- Spaces a thigh plate from the shoulder of the knee or hip axle; an M6 in the axle's end clamps the stack with 9 kN.
- Levels are measured from the leg's middle plane. Axle shoulder at 26.55 mm, 21.2 mm across; plate face at 47 mm.
- Beyond its shoulder the axle is 16 mm thick, with a 0.8 mm fillet at the root.
- A plastic thrust washer, 27.6 mm across, runs on the collar's inner end.
- The collar must not turn on the plate: a 4 mm dowel, 20 mm from the axis, is pressed 6 mm deep into it and stands in a hole in the plate.
- Screw heads on a 40 mm circle sweep round the axis as the joint turns, and reach up to 28.8 mm.
- A moving link passes 18 mm from the axis, except on the dowel's side.
- 160 a year, indoors.

The two faces set the length: 47 − 26.55 = 20.45 mm. A 32 mm body covers the thrust washer and stays 2 mm inside the link's path.

The dowel lies 20 mm out, beyond that body, so the collar needs a rib 14 mm wide. The rib makes the shape unsuitable for plain turning, and I mill it from plate, starting from the face that meets the thigh. The rib runs only 17 mm down and ends at the 30 mm level, 1.2 mm above the screw heads.

A hollow 26 mm wide and 16 mm deep takes out weight. The 3 mm wall that remains carries 9 kN at about 37 MPa at the chamfered mouth, easy for 6061-T6. The bore is 16.1 mm. A 1 mm countersink clears the axle's fillet and leaves about 96 mm² on the shoulder, or 94 MPa.

CAD program (CadQuery, mm):

```python
"""Main collar. Z = 0 is its inner end, on the axle's shoulder at the 26.55 mm level; Z runs out to the plate, X toward the dowel."""

from math import radians, tan
import cadquery as cq

DRILL_POINT = 140
REAM_STOCK, REAM_PAST = 0.2, 0.6  # a dowel hole is drilled this much smaller and deeper
LEAD = 0.4  # lead-in chamfer of bores and shaft ends
THRUST_T = 2.95
END_PLAY = 0.1
CHEEK_Z = 23.5
PLATE_Z = 47
COLLAR_Z = CHEEK_Z + END_PLAY + THRUST_T  # shoulders of a main axle
CORNER_R = 3.2
TAB_END, TAB_W, TAB_HOLE_AT, TAB_HOLE = 23.5, 14, 20, 4
NECK_D = 16
MAIN_COLLAR_D = 32
COLLAR_L, COLLAR_RIB = PLATE_Z - COLLAR_Z, 17  # whole length, and how far the dowel's rib runs down from the plate; it ends above the sweeping screw heads
COLLAR_BORE, COLLAR_LEAD, COLLAR_HOLLOW = NECK_D + 0.1, 1, (26, 16)  # the hollow's diameter and depth, toward the plate
COLLAR_DOWEL_DEPTH = 6


def point_of(d):
    return d / 2 / tan(radians(DRILL_POINT / 2))


def dowel_hole(d, depth):
    """A blind reamed hole that goes down from the origin."""
    core, deep = d - REAM_STOCK, depth + REAM_PAST
    return (
        cq.Workplane("XZ")
        .polyline([(0, 0), (0, -deep - point_of(core)), (core / 2, -deep), (core / 2, -depth), (d / 2, -depth), (d / 2, -LEAD), (d / 2 + LEAD, 0)])
        .close()
        .revolve(360, (0, 0, 0), (0, 1, 0))
    )


rib = (
    cq.Workplane("XY", origin=(0, 0, COLLAR_L - COLLAR_RIB))
    .circle(MAIN_COLLAR_D / 2)
    .extrude(COLLAR_RIB)
    .union(
        cq.Workplane("XY", origin=(0, 0, COLLAR_L - COLLAR_RIB))
        .box(TAB_END, TAB_W, COLLAR_RIB, centered=(False, True, False))
    )
    .edges("|Z").edges("<X").fillet(CORNER_R + 1)
    .edges("|Z").edges(">X").fillet(CORNER_R)
)

hollow_d, hollow_depth = COLLAR_HOLLOW
collar = (
    cq.Workplane("XY")
    .circle(MAIN_COLLAR_D / 2)
    .extrude(COLLAR_L - COLLAR_RIB)
    .union(rib)
    .faces("<Z").workplane()
    .cskHole(COLLAR_BORE, COLLAR_BORE + 2 * COLLAR_LEAD, 90)
    .faces(">Z").workplane()
    .cskHole(hollow_d, hollow_d + 2 * LEAD, 90, depth=hollow_depth)
    .cut(dowel_hole(TAB_HOLE, COLLAR_DOWEL_DEPTH).translate((TAB_HOLE_AT, 0, COLLAR_L)))
)

result = collar
```
